- Job: the base of a solar toy. It stands on a table under a mast, and turned over it floats as a boat.
- Datum: mast axis at table level; x to the bow, z up.
- Mast: plug 6 mm across, 7.2 mm long, entering downward at z = 23.5. It carries up to 30 g near z = 145.
- Clips for a 3 mm round, up to 4 mm wide, centred at x = -42, z = 16 and x = -23.5, z = 12.3. They come from above or below. A leg 4.4 mm thick enters with the second.
- Boat only, from below: two 3 mm pegs at x = -38.1, y = ±14.6, reaching from z = 10.7 to 16.5. Each stands on its strut's tab, 2.9 mm thick along x, from y = ±10.2 to ±18 and z = 7.5 to 10.7; below the tab the strut is 4.4 mm thick. A frame rests at z = 12.5; its 3 mm holes, at x = 36.2, y = ±13.3, begin at z = 7.8. An axle slot 1.6 mm wide crosses its underside at x = 36.2.
- Afloat, it carries 21 g besides itself.
- Pushes up to 40 N by hand; fresh water.
- 200,000 a year.

One shell has to be both foot and boat, so it is open at the rim and closed at the deck. At 109 x 61 mm it encloses about 90 cm³. Even if it weighs 16 g itself, the boat displaces only 37.

It is moulded in ABS with 1.1 mm walls, parted on the rim. The sides lean 5 degrees, which frees them from the mould and widens the stance.

The clips need access from both faces, so a 4.5 mm slot runs in from the stern, with its own walls to keep water out. Two 3 mm bars cross it. The mould halves meet at each bar's height, so no slide is needed.

The mast socket is blind and 7.5 mm deep. It guides the plug first and grips only from 4.8 mm down, on three lands 0.05 mm tight, so it can spring back. The leg sockets are blind too. Two posts and four ribs carry the frame in the bow. The front ribs stand at x = 34.5, not in line with the posts. They are 1 mm thick: at x = 36.2 they would face the frame's 1.6 mm axle slot and carry nothing, and only the posts' grip would keep its front end at z = 12.5. Where they stand, they clear the slot by 0.4 mm.

The part in build123d (millimetres):

```python
"""Hull."""

import functools
from math import radians, tan
from build123d import *

WALL = 1.1
DRAFT = 1
PEG, LEAD_IN, SEAT_L = 3.0, 0.3, 2.9  # pegs, feet and the bars that clips ride on; a fit is parallel over SEAT_L at most
GUIDE = 0.06
PEG_FIT = (0.05, 0.2, 0.7)
PLUG_FIT = (0.05, 0.2, 1.4)
SIDES = (1, -1)
WING_X = 3.6
WING_SOCKET_Y = 18.8
WING_SOCKET_Z = 5.4
BELLY_Z = 7.7
HULL_BOW, HULL_STERN, HULL_BEAM, HULL_SHOULDER, HULL_CORNER = 57.5, -51.5, 61.0, 14.0, 13.0
HULL_LIP, HULL_LEAN, HULL_EDGE, HULL_H = 1.3, 5, 4.5, 23.5
DECK = [(-56, 20), (-30, 22.6), (-6, 23.3), (18, 21.4), (40, 16.6), (62, 9.6)]  # x and height of the crown
DECK_CAMBER = 4.5  # drop of the deck 33 mm from the crown
MAST_PLUG_D, MAST_SOCKET_D, MAST_PLUG_L = 6.0, 8.4, 7.2
TRUNK_X, TRUNK_W, TRUNK_WALL, TRUNK_DRAFT = -14.5, 4.5, 1.4, 0.6
STERN_BAR, PYLON_BAR = (-42.0, 16.0), (-23.5, 12.3)
CHASSIS_IN_HULL, CHASSIS_SEAT_Z = 10.0, 12.5
SOCKET_D = 5.4
FOOT_L = 4.2
LEG_L = 31.6
FORK_AT = (34.1, 11.0)
LEG_PEG_Y = 4.2
LEG_TAB = (0.8, 8.6, 34.8, 2.9)
POD_BAR = (10.1, 2.5)
AXLE_X = 26.2
AXLE_Z = 4.0
FENDER_HOLE_Y = 13.3


def block(x0, x1, y0, y1, z0, z1, r=0, draft=DRAFT):
    """A pad or pocket with these sizes at z0, narrowing toward z1 by the draft."""
    with BuildPart() as pad:
        for z, less in ((z0, 0), (z1, abs(z1 - z0) * tan(radians(draft)))):
            with BuildSketch(Plane.XY.offset(z)), Locations(((x0 + x1) / 2, (y0 + y1) / 2)):
                size = abs(x1 - x0) - 2 * less, abs(y1 - y0) - 2 * less
                RectangleRounded(*size, r - less) if r else Rectangle(*size)
        loft(ruled=True)
    return pad.part


def turned(profile, start, way):
    """A round feature: (radius, distance) points, revolved about a line."""
    with BuildPart() as part:
        with BuildSketch(Plane.XZ):
            Polygon((0, profile[0][1]), *profile, (0, profile[-1][1]), align=None)
        revolve(axis=Axis.Z)
    return Plane(start, z_dir=way).location * part.part


def rod(start, end, d, draft=0):
    way = Vector(end) - Vector(start)
    return turned([(d / 2, 0), (d / 2 - way.length * tan(radians(draft)), way.length)], start, way)


def flank(d, start, end):
    """The flank of a peg or bore: parallel over SEAT_L, with draft beyond; pins and shafts are parallel throughout."""
    if d < PEG - 0.1 or end - start <= SEAT_L + 0.2:
        return [(d / 2, start), (d / 2, end)]
    return [(d / 2, start), (d / 2, start + SEAT_L), (d / 2 - (end - start - SEAT_L) * tan(radians(0.7)), end)]


def peg(start, way, d, length):
    """A peg with a lead-in at its tip."""
    return turned([(d / 2, 0), (d / 2, length - LEAD_IN), (d / 2 - LEAD_IN * 0.6, length)], start, way)


def socket(mouth, way, d, depth, grip, fit=PEG_FIT, turn=0):
    """The socket for a peg of diameter d: three lands guide it, and from the depth grip on they grip it; between them the wall stands clear."""
    tight, relief, land = fit
    clear, taper = (d + relief) / 2, depth * tan(radians(0.55))
    guide = [((d + GUIDE) / 2, LEAD_IN), ((d + GUIDE) / 2, grip - LEAD_IN)]
    with BuildPart() as hole:
        add(turned([(clear + taper / 2, 0), (clear - taper / 2, depth)], (0, 0, 0), (0, 0, 1)))
        with PolarLocations(d / 2, 3, turn):
            Box(d / 2, land, 3 * depth, mode=Mode.SUBTRACT)
        add(turned([(clear + 0.15, 0), *guide, *flank(d - tight, grip, depth)], (0, 0, 0), (0, 0, 1)))
    return Plane(mouth, x_dir=(1, 0, 0), z_dir=way).location * hole.part


def hull_outline(z, inset):
    half, r = HULL_BEAM / 2 - inset, HULL_CORNER - inset
    corner_x, corner_y = HULL_STERN + HULL_CORNER, HULL_BEAM / 2 - HULL_CORNER
    with BuildSketch(Plane.XY.offset(z)) as outline:
        with BuildLine():
            EllipticalCenterArc((HULL_SHOULDER, 0), HULL_BOW - HULL_SHOULDER - inset, half, start_angle=-90, arc_size=180)
            for s in SIDES:
                Line((HULL_SHOULDER, s * half), (corner_x, s * half))
                CenterArc((corner_x, s * corner_y), r, 180, -s * 90)
            Line((HULL_STERN + inset, -corner_y), (HULL_STERN + inset, corner_y))
        make_face()
    return outline.sketch


@functools.cache
def hull_body(inset=0.0):
    """Leaning sides under a domed deck; inset gives the room inside."""
    with BuildPart() as dome:
        for x, crown in DECK:
            edge = crown - inset - DECK_CAMBER
            with BuildSketch(Plane.YZ.offset(x)):
                with BuildLine():
                    ThreePointArc((-33, edge), (0, crown - inset), (33, edge))
                    Polyline((33, edge), (33, -2), (-33, -2), (-33, edge))
                make_face()
        loft()
    with BuildPart() as body:
        loft([hull_outline(z, HULL_LIP + inset + z * tan(radians(HULL_LEAN))) for z in (0, HULL_H + 1)], ruled=True)
        add(dome.part, mode=Mode.INTERSECT)
        fillet([e for e in body.edges() if e.bounding_box().min.Z > 5], HULL_EDGE - inset)
    return body.part


def trunk_slot(z):
    """The stern slot, from its narrowest line toward height z."""
    return block(HULL_STERN - 3, TRUNK_X, -TRUNK_W / 2, TRUNK_W / 2, PYLON_BAR[1], z, 0, -TRUNK_DRAFT)


STRUT_X = PYLON_BAR[0] - FORK_AT[1] - WING_X
STRUT_Y = WING_SOCKET_Y - LEG_PEG_Y
BOAT_AXIS_Z = PYLON_BAR[1] - FORK_AT[0] + FOOT_L - BELLY_Z  # in the hull's frame: the boat is the stand turned over
STRUT_SEAT_Z = BOAT_AXIS_Z + WING_SOCKET_Z - FOOT_L + LEG_L

trunk, tab = TRUNK_W / 2 + TRUNK_WALL, LEG_TAB[3] / 2 + 0.15
tab_end = STRUT_SEAT_Z + LEG_TAB[2] - LEG_L
with BuildPart() as room:
    add(hull_body(WALL))
    add(block(HULL_STERN - 3, TRUNK_X + TRUNK_WALL, -trunk + 0.1, trunk - 0.1, 0, HULL_H, 1.2, -TRUNK_DRAFT), mode=Mode.SUBTRACT)
    add(rod((0, 0, HULL_H - MAST_PLUG_L - 1.5), (0, 0, HULL_H), MAST_SOCKET_D, -DRAFT), mode=Mode.SUBTRACT)
    for s in SIDES:
        # Two cross ribs clock each strut by its tab, below the socket for its peg.
        for side in SIDES:
            add(block(STRUT_X + side * (tab + 0.1), STRUT_X + side * (tab + 1.1), 0, s * 32, STRUT_SEAT_Z, HULL_H, 0, -TRUNK_DRAFT), mode=Mode.SUBTRACT)
        add(rod((STRUT_X, s * STRUT_Y, tab_end), (STRUT_X, s * STRUT_Y, HULL_H), SOCKET_D, -DRAFT), mode=Mode.SUBTRACT)
        # Posts and rests for the chassis in the bow; the front rests stand clear of its axle slot.
        x, y = CHASSIS_IN_HULL + AXLE_X, s * FENDER_HOLE_Y
        add(rod((x, y, CHASSIS_SEAT_Z - AXLE_Z), (x, y, HULL_H), PEG, -TRUNK_DRAFT), mode=Mode.SUBTRACT)
        add(peg((x, y, CHASSIS_SEAT_Z - AXLE_Z), (0, 0, -1), PEG, SEAT_L + 0.4), mode=Mode.SUBTRACT)
        for rest in (x - 1.7, CHASSIS_IN_HULL + POD_BAR[0]):
            add(block(rest - 0.5, rest + 0.5, y - s * 3, y + s * 3, CHASSIS_SEAT_Z, HULL_H, 0, -TRUNK_DRAFT), mode=Mode.SUBTRACT)
with BuildPart() as hull:
    extrude(hull_outline(0, 0), amount=WALL, dir=(0, 0, 1))
    fillet(hull.edges().group_by(Axis.Z)[-1], 0.6)
    add(hull_body())
    add(room.part, mode=Mode.SUBTRACT)
    add(rod((0, 0, HULL_H - 1), (0, 0, HULL_H), MAST_SOCKET_D))
    add(socket((0, 0, HULL_H), (0, 0, -1), MAST_PLUG_D, MAST_PLUG_L + 0.3, grip=4.8, fit=PLUG_FIT), mode=Mode.SUBTRACT)
    add([trunk_slot(-1), trunk_slot(HULL_H + 1)], mode=Mode.SUBTRACT)
    add([rod((x, -trunk + 0.5, z), (x, trunk - 0.5, z), PEG) for x, z in (STERN_BAR, PYLON_BAR)])
    add([socket((STRUT_X, s * STRUT_Y, tab_end), (0, 0, 1), PEG, DECK[0][1] - WALL - tab_end, grip=3.4, turn=s * 90) for s in SIDES], mode=Mode.SUBTRACT)

result = hull.part
```
